A small hoist carries a horizontal air slide with a gripper. Design the link between the two.

Datum is the middle of the hoist slider's upright face. The face is 44 mm wide and 53 mm high, with two M4 threads, 8 mm deep, 15 mm to each side and 12 mm above the middle. The slide's body is 54 mm wide and 21 mm high, and runs parallel to that face. Its axis is 36 mm out and 7.5 mm below the middle. Two M4 × 30 screws pass down through it on its axis, 20 mm to each side of a line square to the face through the datum, and stand out 9 mm below.

With the slide out, the gripper's weight and the jolt at the hoist's end twist the link by about 5 N m in the plane of the face. At the bottom of the stroke a plate lies 38.5 mm under the datum. 100 a year.

An upright face and a level body beside it call for an angle. I saw 60 mm off a 55 × 45 × 6 angle of 6063-T6, drill it and anodise it. There is nothing to bend or weld.

The 45 mm leg lies on the slider, with two 4.5 mm holes for M4 × 12 screws, which leave 6 mm in the threads. The 55 mm leg is the shelf. Its top is 18 mm below the datum, which is the slide's underside. The slide's side clears the upright leg by 3 mm.

Two M4 threads in the shelf, 40 mm apart, take the slide's screws. Six millimetres of wall gives 6 mm of thread, and 3 mm of screw stands out below. The lowest point is then 27 mm under the datum, 11.5 mm above the plate.

The twist goes into the two slider screws, 30 mm apart: 5 / 0.030 = 167 N on each, which an M4 carries easily.

CAD program (build123d, mm):

```python
"""Hoist bracket. The datum, the middle of the hoist slider's upright face, lies at x = 36, y = -9, z = 0; the slide's axis runs along y at x = 0."""

from collections import namedtuple
from itertools import product as combinations
from build123d import *

def pm(size, middle=0):
    """Both sides of a middle."""
    return middle - size, middle + size


def grid(xs, ys, zs):
    """Every point with one of these x, y and z."""
    return list(combinations(*(v if isinstance(v, (tuple, list)) else (v,) for v in (xs, ys, zs))))


DOWN = (0, 0, -1)
RIGHT = (1, 0, 0)
BACK = (0, 1, 0)
CLEAR = {3: 3.4, 4: 4.5, 5: 5.5, 6: 6.6, 8: 9, 10: 11}  # ISO 273 clearance holes
GRIPPER = (50, 28, 64)
FINGERS = {"Clamp finger": 45, "Finger": 55, "Long finger": 84}
FINGER_PAD = 8
ADAPTER_T = 8
ROUND_STROKES = {"Long": 70, "Short": 10}
TWIN = (54, 21)
TWIN_STROKES = {"Long": 100, "Short": 70}
TWIN_DEAD = 55
TWIN_OUT = 15
TWIN_HOLES = (15, 55)
HOIST_FACE = 9
HOIST_SCREWS = (15, 12)
PICK_Y = 120  # where the gripper picks, along y on the bench
Baseplate = namedtuple("Baseplate", "at x y screws_x screws_y")
BASEPLATES = {"feeder": Baseplate((1266, PICK_Y), (-116, 130), (-65, 135), (-104, 110), (-45, 105)),
              "press": Baseplate((967, PICK_Y + ROUND_STROKES["Long"]), (-135, 135), (-125, 185), (-123, 123), (-115, 155)),
              "assembly": Baseplate((410, PICK_Y + TWIN_STROKES["Long"]), (-150, 170), (-165, 165), (-90, 110), (-145, 155)),
              "sorter": Baseplate((-120, 0), (-325, 65), (-385, 215), (-305, 50), (-375, 195)),
              "transfer": Baseplate((0, -255), (20, 1490), (-80, 80), (150, 450, 750, 1050, 1330), (0,))}
HOIST_AT, HOIST_BRACKET, SLIDE_DROP = (45, -9), (55, 45, 60, 6), 7.5  # the slide lies so far under the hoist slider's middle
HIGH = (Align.CENTER, Align.CENTER, Align.MAX)


def facing(point, way):
    """A place at the point whose z looks that way."""
    return Plane(point, x_dir=BACK if abs(Vector(way).X) > 1e-9 else RIGHT, z_dir=way).location


def holes(points, way, diameter, depth):
    """Holes from the points, in a face that looks that way."""
    with Locations([facing(p, way) for p in points]):
        Cylinder(diameter / 2, depth, align=HIGH, mode=Mode.SUBTRACT)


def outline(points, radii=0, plane=Plane.XY):
    """A face through the corners, rounded by one radius or by a radius for each."""
    with BuildSketch(plane) as sketch:
        with BuildLine():
            Polyline(*points, close=True)
        make_face()
        for corner, radius in zip(points, radii if isinstance(radii, (tuple, list)) else [radii] * len(points)):
            if radius:
                fillet(sketch.vertices().sort_by_distance((*corner, 0))[0], radius)
    return sketch.sketch


def side_plane(y):
    """The plane at y on which a sketch's x and y are x and z."""
    return Plane.XZ.offset(-y)


def hoist_slider_screws(x, y, z):
    return grid(x, pm(HOIST_SCREWS[0], y), z + HOIST_SCREWS[1])


SLIDE_FRONT = PICK_Y - BASEPLATES["transfer"].at[1] - (GRIPPER[2] + 1 + FINGERS["Long finger"] - FINGER_PAD) - ADAPTER_T - TWIN_OUT - TWIN_STROKES["Long"]
SLIDE_HOLES = [hole - TWIN_STROKES["Long"] - TWIN_DEAD for hole in TWIN_HOLES]

width, height, length, thickness = HOIST_BRACKET
face, shelf = HOIST_AT[0] - HOIST_FACE, -SLIDE_DROP - TWIN[1] / 2
low = shelf - thickness
with BuildPart() as bracket:
    extrude(outline([(face, low), (face, low + height), (face - thickness, low + height), (face - thickness, shelf), (face - width, shelf), (face - width, low)], plane=side_plane(HOIST_AT[1])), length / 2, both=True)
    holes(hoist_slider_screws(face, HOIST_AT[1], 0), RIGHT, CLEAR[4], thickness)
    holes(grid(0, [SLIDE_FRONT + y for y in SLIDE_HOLES], low), DOWN, 4, thickness)

result = bracket.part
```
